- The switch handle of a feeder unit shows through a window in the cabinet door. The part closes the gap behind that window, so that nothing can be poked in beside the handle.
- Datum: the handle's shaft axis and middle plane, seen from the front.
- It lies on a flat steel plate 188 mm before the unit's back. The shut door's inner face is at 194.5 mm.
- Window: from 18 mm left to 26 right, and from 121 below to 113 above.
- The handle housing stands on the part, 26 mm wide, from 92 below to 46 above. Its M5 screws, 82 below and 36 above, clamp the part to the plate.
- Inside the housing a link needs an opening 7 x 46 mm, centred 3.2 right and 35 below. A bolt, 3 x 12 mm, passes 1 mm above the axis.
- A hook on the door passes 36 mm to the left, and the tip of the lever that frees it 32 mm.
- Visible, indoors; 3,000 a year.

What is wanted is a shallow tray whose rim meets the door. I press it from 1.52 mm DC01, a soft steel that draws well. Drawing closes the corners, which a folded tray would leave open or need welded. The paint is powder coat, since the floor is seen through the window.

The rim stands 194.5 − 188 = 6.5 mm high, just up to the door's inner face. Outside it measures 56 x 242 mm. That puts its edge 2 mm beyond the window at the right and top, 10 mm at the left and 6 mm below, so the rim stays hidden. At the left it ends 28 mm from the middle, 8 mm clear of the door's hook and 4 mm clear of the lever's tip.

Corners of 6 mm and a 3.5 mm radius round the floor let the metal flow without tearing. The screw holes and the openings for link and bolt are pierced after drawing, so that they keep their places.

CAD program (build123d, mm):

```python
"""Escutcheon. The origin is the middle of its back, 6 mm below the shaft's axis; y points up and z to the front."""

from build123d import *

GA11 = 3.04
GA16 = 1.52
M5_CLEAR = 5.5
SHAFT_Z = 276
ESC_W, ESC_H, ESC_Z, ESC_RIM, ESC_R = 56, 242, 270, 6.5, 6
HOUSING_SCREWS = (-82, 36)
PLAY = 0.15
LINK_SLOT, LINK_SLOT_AT = (7, 46), (GA11 + PLAY, -35)
BOLT_W = 12
BOLT_TOP = 7
BOLT_SLOT, BOLT_SLOT_AT = (GA11 + 0.8, BOLT_W + 0.4), (0, BOLT_TOP - BOLT_W / 2)


def escutcheon_form(inset, height):
    with BuildPart(mode=Mode.PRIVATE) as form:
        with BuildSketch(Plane.XY.offset(inset)):
            RectangleRounded(ESC_W - 2 * inset, ESC_H - 2 * inset, ESC_R - inset)
        extrude(amount=height - inset)
        fillet(form.edges().group_by(Axis.Z)[0], 3.5 - inset)
    return form.part


def housing_holes():
    # Two screw holes and the slots of link and bolt; the steel plate behind has the same
    with BuildSketch(mode=Mode.PRIVATE) as holes:
        with Locations(*[(0, y) for y in HOUSING_SCREWS]):
            Circle(M5_CLEAR / 2)
        with Locations(LINK_SLOT_AT):
            SlotOverall(LINK_SLOT[1], LINK_SLOT[0], rotation=90)
        with Locations(BOLT_SLOT_AT):
            Rectangle(*BOLT_SLOT)
    return holes.sketch


with BuildPart() as tray:
    add(escutcheon_form(0, ESC_RIM))
    add(escutcheon_form(GA16, ESC_RIM), mode=Mode.SUBTRACT)
    with BuildSketch(), Locations((0, SHAFT_Z - ESC_Z)):
        add(housing_holes())
    extrude(amount=GA16, mode=Mode.SUBTRACT)

result = tray.part
```
